Four links keep the fingers of a robot claw parallel as they open, two to a finger, one above and one below, so 8,000 are needed a year. Each turns on two journals of 4.46 mm diameter and 3.2 mm length, 31 mm apart, and is loaded only along its length, with up to 120 N if one finger is blocked while the servo stalls. When the claw shuts, a 9 mm wide crank arm lies parallel with its middle line 8.8 mm away, and on the other side the next link's pivot is 10 mm away.

With force only along its length, the link can be a thin bar between two eyes. It is laser-cut from 3 mm 5052-H32 and clear anodised. The 3 mm thickness leaves 0.2 mm of end play on the journals.

Both eyes are reamed to 4.5 mm in one jig, because the 31 mm between them must match the crank or the finger will not stay parallel.

The crank arm limits the eye. Its edge is 8.8 − 4.5 = 4.3 mm from the link's middle line, so an 8.2 mm eye leaves 0.2 mm and still has 1.85 mm of metal round the hole. Two such eyes side by side at 10 mm also clear.

The bar between is 3.2 mm wide: 120 N / (3.2 × 3 mm) is 12.5 MPa. Fillets of 2 mm lead it into the eyes.

CAD program (FreeCAD, mm):

```python
"""Guide link."""

import math

import FreeCAD as App
import Part
from FreeCAD import Vector

PLATE = 3
CRANK_L = 31
LINK_EYE = 8.2
LINK_W = 3.2
PIVOT_D = 4.5
ARM_PIVOTS = [(0, 0), (CRANK_L, 0)]
NECK_R = 2


def fillet_arc(start, end, center):
    to_middle = (start + end) * 0.5 - center
    to_middle.normalize()
    return Part.Arc(start, center + to_middle * NECK_R, end).toShape()


def link_outline():
    eye_r = LINK_EYE / 2
    half_w = LINK_W / 2

    # centre of a neck fillet, and its tangent point on the eye
    cy = half_w + NECK_R
    cx = math.sqrt((eye_r + NECK_R) ** 2 - cy ** 2)
    tx = cx * eye_r / (eye_r + NECK_R)
    ty = cy * eye_r / (eye_r + NECK_R)

    # tangent points, counter-clockwise from the lower left
    p1 = Vector(cx, -half_w, 0)
    p2 = Vector(CRANK_L - cx, -half_w, 0)
    p3 = Vector(CRANK_L - tx, -ty, 0)
    p4 = Vector(CRANK_L - tx, ty, 0)
    p5 = Vector(CRANK_L - cx, half_w, 0)
    p6 = Vector(cx, half_w, 0)
    p7 = Vector(tx, ty, 0)
    p8 = Vector(tx, -ty, 0)

    edges = [
        Part.LineSegment(p1, p2).toShape(),
        fillet_arc(p2, p3, Vector(CRANK_L - cx, -cy, 0)),
        Part.Arc(p3, Vector(CRANK_L + eye_r, 0, 0), p4).toShape(),
        fillet_arc(p4, p5, Vector(CRANK_L - cx, cy, 0)),
        Part.LineSegment(p5, p6).toShape(),
        fillet_arc(p6, p7, Vector(cx, cy, 0)),
        Part.Arc(p7, Vector(-eye_r, 0, 0), p8).toShape(),
        fillet_arc(p8, p1, Vector(cx, -cy, 0)),
    ]
    return Part.Face(Part.Wire(edges))


link = link_outline().extrude(Vector(0, 0, PLATE))
for x, y in ARM_PIVOTS:
    link = link.cut(Part.makeCylinder(PIVOT_D / 2, PLATE + 2, Vector(x, y, -1)))

result = link
Part.show(result)
```
